- Closes the inlet end of a round vacuum chamber and feeds vapour to a perforated gas plate.
- Datum: the end face of the chamber tube, 316L, 80 mm outside and 74 mm bore.
- Inlet: a steel neck on the axis, 8.9 mm outside and 4.6 mm bore, ending 8.5 mm outside the datum. Both joints must be helium tight.
- Gas plate: 73 mm across, its back 6 mm inside the tube, on two M3 screws 64 mm apart, bored through to vent their holes. Its 36 holes lie within a 52 mm circle.
- A sheet-metal leg bears on the outer end, 10 mm outside the datum, with two M4 screws 26 mm below the axis and 20 mm apart. An earth wire needs one M4 screw there too.
- A heating sleeve, 80.15 mm bore, slides over tube and cap.
- Load: 436 N of air (74 mm circle × 1 atm).
- 300 °C, 0.02 mbar, trimethylaluminium, water and ozone. No trapped gas.
- 40 a year.

The cap is welded to a 316L tube and meets ozone at 300 °C, so it is 316L too, turned from bar and electropolished.

Outside it is 80 mm across, flush with the tube, so that the heating sleeve grips both. A register 73.8 mm across and only 2 mm long centres it in the bore. Behind that it narrows to 71 mm, so gas at the weld's root has a short way out to the pump.

The gas plate lies on a rim round a recess 56 mm wide and 4 mm deep. This reaches past the 52 mm circle of holes, so vapour from the 4.6 mm inlet gets to all of them.

The floor is 12 mm thick. Air pressure alone would need far less, but the two M4 holes for the leg are blind and 9.6 mm deep to their points. These end under the recess's rounded edge, 2.8 mm from the vacuum.

Round the inlet's socket a groove leaves a lip 1.5 mm thick. Without it the heavy cap would draw the weld's heat away from the thin neck.

CAD program (CadQuery, mm):

```python
"""Chamber cap. A short register centres it in the tube; behind that an open gap keeps the seam's root pumped.

z = 0 is the cap's outer end and z points into the tube, whose end face (the datum) lies at z = 10. In place, y points up.
"""

from math import radians, tan
import cadquery as cq

PITCH = {2.5: 0.45, 3: 0.5, 4: 0.7, 5: 0.8, 6: 1, 8: 1.25}
DRILL_POINT = 118
SEAL_BORE = 4.6
SEAL_NECK = 8.9
WELD_SOCKET = 1.5
NECK_SOCKET = (SEAL_NECK + 0.1, 12, 22)  # bore, lip, groove
BORE = 74
CHAMBER_D = 80
CAP_RIM, CAP_REGISTER, CAP_THICK, PLENUM = 10, 2, 16, (56, 4)
PLENUM_FILLET = 2
SHOWER_SCREWS = 64
CAP_BOND, LEG_SCREWS = (-26, -18), [(-10, -26), (10, -26)]


def tap(body, places, z, way, size, depth):
    """Blind tapped holes, drilled three pitches deeper; way is 1 for +z, -1 for -z."""
    pilot, deep = size - PITCH[size], depth + 3 * PITCH[size]
    point = cq.Solid.makeCone(
        pilot / 2, 0, pilot / 2 / tan(radians(DRILL_POINT / 2)),
        pnt=cq.Vector(0, 0, way * deep), dir=cq.Vector(0, 0, way),
    )
    holes = cq.Workplane("XY", origin=(0, 0, z)).pushPoints(places)
    return (
        body.cut(holes.circle(size / 2).extrude(way * depth))
        .cut(holes.circle(pilot / 2).extrude(way * deep))
        .cut(holes.eachpoint(lambda loc: point.moved(loc)))
    )


register, boss, floor = BORE - 0.2, BORE - 3, CAP_THICK - PLENUM[1]

cap = (
    cq.Workplane("XZ")
    .moveTo(0, 0)
    .lineTo(CHAMBER_D / 2 - 0.5, 0)
    .lineTo(CHAMBER_D / 2, 0.5)
    .lineTo(CHAMBER_D / 2, CAP_RIM)
    .lineTo(register / 2, CAP_RIM)
    .lineTo(register / 2, CAP_RIM + CAP_REGISTER)
    .lineTo(boss / 2, CAP_RIM + 2 * CAP_REGISTER)
    .lineTo(boss / 2, CAP_THICK - 0.3)
    .lineTo(boss / 2 - 0.3, CAP_THICK)
    .lineTo(PLENUM[0] / 2, CAP_THICK)
    .lineTo(PLENUM[0] / 2, floor + PLENUM_FILLET)
    .tangentArcPoint((PLENUM[0] / 2 - PLENUM_FILLET, floor), relative=False)
    .lineTo(0, floor)
    .close()
    .revolve(360, (0, 0, 0), (0, 1, 0))
)

# Takes the inlet's neck; the groove round it leaves a lip thinner than the neck's wall.
bore, lip, groove = NECK_SOCKET
base = cq.Workplane("XY")
cap = (
    cap.cut(base.circle(groove / 2).circle(lip / 2).extrude(WELD_SOCKET))
    .cut(base.circle(bore / 2).extrude(WELD_SOCKET))
    .cut(base.circle(SEAL_BORE / 2).extrude(floor))
)

cap = tap(cap, [(SHOWER_SCREWS / 2, 0), (-SHOWER_SCREWS / 2, 0)], CAP_THICK, -1, 3, 6)
cap = tap(cap, LEG_SCREWS + [CAP_BOND], 0, 1, 4, 6.5)

result = cap
```
